The top member of a mesh wall panel ties its two side posts together and holds the head of an upright between them. Positions run from its left end.
- At each end a 20 mm corner cube lies flush with it. The cubes are 960 mm apart, and their 36 mm ribbed legs grip a square bore of 16.7 to 17.3 mm.
- Below, at 552 mm and 10.5 mm behind the front, the upright's plug is held by an M4 rivet nut with a 5.9 mm body.
- The roof is held by vertical M5 bolts, right through, at 130 and 480 mm, 10 mm behind the front.
- On the rear, mesh strips take 3.2 mm rivets 5 mm above the lower edge, at 49.5, 163.5, 258.5, 372.5, 486.5, 619.5, 714.5, 809.5 and 904.5 mm.
- A push on the panel's door brings 100 N forward at the upright.
- It is used outdoors, and 500 are needed a year.

With flush cubes and legs for a 17 mm bore, stock 20 x 20 x 1.5 mm tube fits without machining. It is 6063-T6, sawn to 960 mm, drilled in a jig and anodised.

The upright's 100 N gives 100 × 552 × 408 / 960 = 23 N m, about 37 MPa against a yield near 170 MPa. The 6 mm hole for the rivet nut costs little there, because it lies in the lower wall near the middle of the depth, where this bending is small.

The roof bolts pass through 5.5 mm holes in both walls. The nine strip holes are 3.3 mm and pierce only the rear wall. The first is 49.5 mm from the end, so its rivet sets beyond the 36 mm leg. Where the two strips meet at the upright, the gap between rivets grows to 133 mm, the widest on this rail.

The part in CadQuery (millimetres):

```python
"""Top rail."""

from math import ceil
import cadquery as cq

WIDTH = 1000
TUBE = 20  # stock square tube, and the depth of every member
WALL, EDGE_R = 1.5, 0.5
HALF = TUBE / 2
MULLION_X = 572
JOIN_HOLE = 5.5  # for the M5 roof bolts
ANCHOR_XS = (150, 500)  # the roof bolts, from the panel's left side
PLUG_PLAY = 1
RIVET_NUT_HOLE = 6
PITCH = 19
MESH_X = [3 + PITCH * i for i in range(53)]
BAY_WIRE = 30  # the wire that edges the doorway
STRIP_ROW = 5
STRIP_CLEAR, RIVET_CELLS = 2, 6
HEADER_STRIP = MESH_X[1:BAY_WIRE]
BAY_STRIP = MESH_X[BAY_WIRE + 1:-1]
MESH_RIVET_HOLE = 3.3
LENGTH = WIDTH - 2 * TUBE


def strip_holes(wires):
    """From the panel's left side: whole cells apart, spread as evenly as that allows."""
    middle = (wires[0] + wires[-1]) / 2
    cells = len(wires) - 2 - 2 * STRIP_CLEAR
    gaps = ceil(cells / RIVET_CELLS)
    return [middle - (round(i * cells / gaps) - cells / 2) * PITCH for i in range(gaps + 1)]


# The rail starts one tube in from the panel's side
MESH_SEATS = [(x - TUBE, STRIP_ROW - HALF) for x in strip_holes(HEADER_STRIP) + strip_holes(BAY_STRIP)]
ANCHOR_SEATS = [(x - TUBE, 0) for x in ANCHOR_XS]

tube = (
    cq.Workplane("YZ")
    .rect(TUBE, TUBE)
    .extrude(LENGTH)
    .edges("|X")
    .fillet(EDGE_R)
    .cut(cq.Workplane("YZ").rect(TUBE - 2 * WALL, TUBE - 2 * WALL).extrude(LENGTH))
)

# Mesh rivets, in the rear wall
mesh_holes = (
    cq.Workplane("XZ", origin=(0, HALF, 0))
    .pushPoints(MESH_SEATS)
    .circle(MESH_RIVET_HOLE / 2)
    .extrude(WALL)
)

# Rivet nut of the mullion's plug, in the lower wall
plug_hole = (
    cq.Workplane("XY", origin=(MULLION_X - TUBE, PLUG_PLAY / 2, -HALF))
    .circle(RIVET_NUT_HOLE / 2)
    .extrude(WALL)
)

# Roof bolts, through both walls
anchor_holes = (
    cq.Workplane("XY", origin=(0, 0, -HALF))
    .pushPoints(ANCHOR_SEATS)
    .circle(JOIN_HOLE / 2)
    .extrude(TUBE)
)

result = tube.cut(mesh_holes).cut(plug_hole).cut(anchor_holes)
```
